In a robot's wheel drive this part joins motor, brake and reducer. Distances run along the axis from the face of a magnet, 6 mm across and 3 thick, which it carries on its end and a magnetic encoder reads. The brake's disc, bore 10, sits from 6 to 19 inside the brake's coil; ball bearings of 12 × 21 × 5 start at 23 and 65; the motor's rotor ring, bore 51, lies from 33 to 60; the reducer's sun wheel, bore 10, from 72.5 to 85.5. Disc and sun wheel have keyways for 3 mm keys. It turns at up to 3,500 rpm and passes 3.4 N m at peak, with only 0.6 mm of air between rotor and stator. The drive is sealed. 800 are needed a year.

Magnetic steel would short the encoder's magnet and lead the brake's field to it. That settles the material: 303 stainless, which is not magnetic and turns well.

The shaft is 85 mm long and turned from both ends. Bearing and rotor seats are then ground in one setting, because any runout comes off the 0.6 mm air gap. The bearing seats are 12.01 mm for a light press fit, with 14.5 mm shoulders behind them. The rotor slides onto a 50.96 mm seat with room for adhesive and stops against a 54 mm collar.

Both ends are 9.97 mm, with keyways 1.8 mm deep. Counting only an 8.2 mm core there, 3.4 N m gives 16 × 3,400 / (π × 8.2³) = 31 MPa, which is low for this steel. The keyways are 2.98 mm wide, so the keys hold by themselves during assembly. A 6.1 mm pocket centres the magnet.

The model, in build123d:

```python
"""Rotor shaft."""

from build123d import *

SHIELD_AT = 19
SHIELD_T = 4
STACK_AT, WALL_AT, WALL_T = 35, 65, 7
REDUCER_AT = WALL_AT + WALL_T
SHAFT_GRIP = 0.01
KEY_GRIP = 0.02
ROTOR_BEARING = (12, 21, 5)
STACK_L = 23
ROTOR_BORE = 51
ROTOR_L = 27
BRAKE_L = 19
MAGNET_D, MAGNET_L = 6, 3
KEY_W, KEY_L, KEY_DEPTH, SHAFT_D = 3, 10, 1.8, 10  # DIN 6885
SHIELD_SEAT = SHIELD_AT + SHIELD_T
SHIELD_BOSS = SHIELD_T + ROTOR_BEARING[2]
SHAFT_FROM, SHAFT_TO = SHIELD_AT - BRAKE_L, REDUCER_AT + 13
ROTOR_SEAT = ROTOR_BEARING[0] + SHAFT_GRIP
ROTOR_AT = STACK_AT + (STACK_L - ROTOR_L) / 2
KEYS_AT = (SHIELD_AT - 7, SHAFT_TO - 6.5)
ROTOR_SHAFT = (
    [(SHAFT_D - 0.03, SHAFT_FROM, 0.5), (SHAFT_D - 0.03, SHIELD_SEAT - 1), (ROTOR_SEAT, SHIELD_SEAT - 1, 0.5), (ROTOR_SEAT, SHIELD_AT + SHIELD_BOSS), (14.5, SHIELD_AT + SHIELD_BOSS),
     (14.5, ROTOR_AT - 2), (ROTOR_BORE + 3, ROTOR_AT - 2, 0.3), (ROTOR_BORE + 3, ROTOR_AT), (ROTOR_BORE - 0.04, ROTOR_AT), (ROTOR_BORE - 0.04, STACK_AT + STACK_L, 0.5), (14.5, STACK_AT + STACK_L),
     (14.5, WALL_AT), (ROTOR_SEAT, WALL_AT), (ROTOR_SEAT, REDUCER_AT - 1, 0.5), (SHAFT_D - 0.03, REDUCER_AT - 1), (SHAFT_D - 0.03, SHAFT_TO, 0.5)],
    [(MAGNET_D + 0.1, SHAFT_FROM), (MAGNET_D + 0.1, SHAFT_FROM + MAGNET_L), (0, SHAFT_FROM + MAGNET_L), (0, SHAFT_TO)])


def broken(profile):
    """The outside and inside of a turned profile as (radius, z), with its chamfers put in."""
    outside, inside = profile
    loop = [Vector(p[0] / 2, p[1]) for p in (*outside, *inside[::-1])]
    sizes = [p[2] if len(p) > 2 else 0 for p in (*outside, *inside[::-1])]
    cut = [[p + (q - p).normalized() * c for q in (loop[k - 1], loop[(k + 1) % len(loop)])] if c else [p] for k, (p, c) in enumerate(zip(loop, sizes))]
    flat = lambda part: [(p.X, p.Y) for corner in part for p in corner]
    return flat(cut[:len(outside)]), flat(cut[len(outside):])[::-1]


def section(profile):
    outside, inside = broken(profile)
    with BuildSketch(Plane.XZ) as half:
        Polygon(*outside, *inside[::-1], align=None)
    return half.sketch


with BuildPart() as shaft:
    revolve(section(ROTOR_SHAFT), Axis.Z)
    with BuildSketch(Plane((0, SHAFT_D / 2 - KEY_DEPTH, 0), (0, 0, 1), (0, 1, 0))):
        with Locations([(z, 0) for z in KEYS_AT]):
            SlotOverall(KEY_L, KEY_W - KEY_GRIP)
    extrude(amount=KEY_W, mode=Mode.SUBTRACT)

result = shaft.part
```
